Two rotary valves set an artificial knee's resistance, one for bending and one for straightening, and one part should serve both. Each turns in an 8 mm bore, 32 mm deep from its floor to a closing plate. Oil at up to 14 MPa enters from the side through a 3 mm port, 5 mm above the floor in one valve and 14 mm in the other, and leaves through the floor. The port's drilling runs on across the bore and ends 2.8 mm into the far wall, as a closed pocket. Over a quarter turn the flow must go from wide open through fine metering to shut. A motor shaft, 3 mm with a flat that leaves 2.5 mm, reaches down to 25 mm above the floor and gives 0.03 N m. From 26.5 mm up the bore is 8.5 mm wide, and a 15 degree cone below that narrows it to 8 mm. From 27 mm up, the bore's wall is notched, with two faces as end stops for the quarter turn. Above the ports it must be oil-tight. 400 a year.

To serve both valves, the core has the same openings at both port heights. It is a 7.98 mm plug of 303 stainless, turned and then ground, with a 4 mm bore that leads the oil down to the floor. A 2.5 mm window at each height passes swing flow. Beside it runs a groove 0.4 mm wide, sawn off-centre so that its depth fades to nothing; this does the metering.

Pressure on one side would push with 14 × 7.1 = 99 N, and at a friction of 0.1 hold the core with 0.04 N m, more than the motor gives. So a ring groove above each window leads the port's pressure round the core to the pocket opposite, which pushes back as hard.

An O-ring groove seals above the ports. The top has a 2.51 mm slot for the shaft's flat, and a cross hole for a 2 mm pin that meets the end stops, from which the motor's encoder can count.

The model, in CadQuery:

```python
"""Valve core. The bore's floor lies at z = 38; with the valve wide open, the port faces -X."""

from math import cos, radians, sin
import cadquery as cq


def polar(r, angle):
    return (r * cos(radians(angle)), r * sin(radians(angle)))


def groove(r, root, z0, z1):
    return [(r, z0), (root, z0), (root, z1), (r, z1)]


KD_BLOCK = 70
CORE_FOOT = 38
FLEXION_Z = 43
EXTENSION_Z = 52
CORE_R = 3.99
CORE_PIN_Z = 67.6
VALVE_CORE = [(2, CORE_FOOT + 0.7), (3.6, CORE_FOOT + 0.7), (CORE_R, CORE_FOOT + 1.2), *[p for z in (FLEXION_Z, EXTENSION_Z) for p in groove(CORE_R, 3.5, z + 1.1, z + 2.1)],
              *groove(CORE_R, 3.2, 58, 59.4), (CORE_R, 69.6), (3.7, 69.9), (0, 69.9), (0, 55.2), (2, 54)]
METER_CENTRE, METER_SPAN, METER_SAW, METER_WIDTH, METER_HEIGHTS = polar(1, 32), (100, 180), 16, 0.4, (FLEXION_Z - 0.4, EXTENSION_Z - 0.4)
CORE_SLOT, CORE_SLOT_OFFSET, CORE_SLOT_FLOOR = 2.51, 0.25, 62.5


def saw_cut(z, centre, floor, span, saw, width):
    """The groove that a slitting saw leaves on its way round an arc of the floor's radius."""
    start, end = span
    middle = (start + end) / 2
    return (
        cq.Workplane("XY", origin=(*centre, z))
        .moveTo(*polar(floor, start))
        .threePointArc(polar(floor, middle), polar(floor, end))
        .tangentArcPoint(polar(floor + saw, end), relative=False)
        .threePointArc(polar(floor + saw, middle), polar(floor + saw, start))
        .tangentArcPoint(polar(floor, start), relative=False)
        .close()
        .extrude(width / 2, both=True)
    )


piece = cq.Workplane("XZ").polyline(VALVE_CORE).close().revolve(360, (0, 0), (0, 1))

# windows into the bore
for z in (FLEXION_Z, EXTENSION_Z):
    piece = piece.cut(cq.Workplane("YZ", origin=(-4.2, 0, z - 0.9)).circle(2.5 / 2).extrude(4))

# pin hole, from -Y into the slot
piece = piece.cut(cq.Workplane("XZ", origin=(0, -4, CORE_PIN_Z)).circle(2.05 / 2).extrude(-3))

for z in METER_HEIGHTS:
    piece = piece.cut(saw_cut(z, METER_CENTRE, CORE_R, METER_SPAN, METER_SAW, METER_WIDTH))

slot = cq.Workplane("XY", origin=(0, -CORE_SLOT_OFFSET, CORE_SLOT_FLOOR)).box(
    10, CORE_SLOT, KD_BLOCK - CORE_SLOT_FLOOR, centered=(True, True, False)
)

result = piece.cut(slot)
```
